Each level of a crate-carrying robot has an aluminium tray with a removable plate above it. Two bearers per level, one at each side, hold that plate 15 mm above the tray's floor and stiffen the tray where its sides are notched for the uprights; that makes 600 a year. From the tray's middle, its flat floor reaches 236.5 mm to the side, and at least 250 mm fore and aft near there. The plate's M4 screws are 221 mm to the side and 200 mm fore and aft. A shelf is held at its sides, 74 mm fore and aft of the middle. Plate, crate and goods weigh about 20 kg, so each bearer takes 98 N. In two of the six places a lamp's lead, with a plug 7.3 mm across, must cross at mid-length.

A straight spacer with a constant section can be sawn from bought profile. I take rectangular tube of 30 x 15 x 2 mm in 6063-T6, which welds to the aluminium tray; its 15 mm height is the gap asked for. Centred on the screw line it ends 236 mm out, just on the flat floor.

At 480 mm it runs 40 mm past the screws at each end. Without any help from the tray, it overhangs the shelf's fixings by 166 mm: 0.2 N/mm over that length gives 2.8 Nm, or about 4 MPa.

Two 6 mm holes in the top wall take rivet nuts, since a 2 mm wall is too thin for a good M4 thread. A 10 mm hole crosses both side walls at mid-length, with room for a thin grommet round the plug. All six have it, so there is only one part to stock.

The part in build123d (millimetres):

```python
"""Bearer. The origin is the middle of the tube; x runs along it, which is fore and aft in the robot, and z points up."""

from build123d import *

SIDES = (1, -1)


def mirrored(*spots):
    """Each spot, and its twin towards the tube's other end."""
    return [(side * x, y) for x, y in spots for side in SIDES]


SADDLE_T = 8
TUBE_W = 30
TUBE_H = 15
TUBE_WALL = 2
TUBE_L = 480
TUBE_SCREW_Y = 200
RIVET_NUT = (6, 4, 10)
SHELF_LEAD_D = 10


def level(z):
    return Plane.XY.offset(z)


def holes(plane, spots, diameter, reach=SADDLE_T):
    """Round holes, reach to both sides of the plane."""
    with BuildSketch(plane) as cut:
        with Locations(*spots):
            Circle(diameter / 2)
    extrude(cut.sketch, reach, both=True, mode=Mode.SUBTRACT)


with BuildPart() as p:
    with BuildSketch(Plane.YZ):
        Rectangle(TUBE_W, TUBE_H)
        Rectangle(TUBE_W - 2 * TUBE_WALL, TUBE_H - 2 * TUBE_WALL, mode=Mode.SUBTRACT)
    extrude(amount=TUBE_L / 2, both=True)
    holes(level(TUBE_H / 2), mirrored((TUBE_SCREW_Y, 0)), RIVET_NUT[0], TUBE_WALL + 1)
    holes(Plane.XZ, [(0, 0)], SHELF_LEAD_D, TUBE_W)

result = p.part
```
